The wooden propeller of a spraying drone is screwed down onto an engine's hub. Something has to spread the screws' load on its upper face.

- Six M5 socket screws on a 34 mm circle, with heads 8.5 mm across.
- The propeller hub is 28 mm thick. Metal sleeves, 8 mm outside, surround the screws and end flush with the wood.
- A 10 mm pilot on the crank axis stands 5 mm above the wood.
- The threads below the propeller are 15 mm deep.
- The propeller pulls upward with 456 N and turns at 5,900 rpm, so balance matters.
- Weather, dust and pesticide.
- Yearly need: 300.

Thrust lifts the propeller against this piece, 456 / 6 = 76 N for each screw, so it has to bear on wood and sleeves together. A flat disc does that.

At 46 mm across it supports the screw heads, which reach 42.5 mm, inside a 1 mm chamfer. A thickness of 5 mm brings it level with the pilot's end. An M5 x 45 screw then has 45 - 5 - 28 = 12 mm in the thread and does not bottom.

The 10.2 mm bore centres it on the pilot, which keeps it from upsetting the balance. I turn it from 6061-T6 bar and face both sides. The six 5.5 mm holes are drilled in a jig, and the disc is tumbled and anodised.

CAD program (build123d, mm):

```python
"""Propeller washer."""

import math
from build123d import *

PROP_PCD = 34
PROP_BOLTS = 6
PROP_BORE = 10.2
WASHER_D, WASHER_T = 46, 5
CLEAR = {3: 3.4, 4: 4.5, 5: 5.5, 6: 6.6}
FOOT = (Align.CENTER, Align.CENTER, Align.MIN)


def sin(a):
    return math.sin(math.radians(a))


def cos(a):
    return math.cos(math.radians(a))


def spun(x, y, angle):
    """The point (x, y) turned about the origin."""
    return x * cos(angle) - y * sin(angle), x * sin(angle) + y * cos(angle)


PROP_SCREWS = [spun(PROP_PCD / 2, 0, 30 + 360 / PROP_BOLTS * k) for k in range(PROP_BOLTS)]

with BuildPart() as washer:
    Cylinder(WASHER_D / 2, WASHER_T, align=FOOT)
    chamfer(washer.edges().sort_by(Axis.Z)[-1], 1)
    Hole(PROP_BORE / 2)
    with Locations(*PROP_SCREWS):
        Hole(CLEAR[5] / 2)

result = washer.part
```
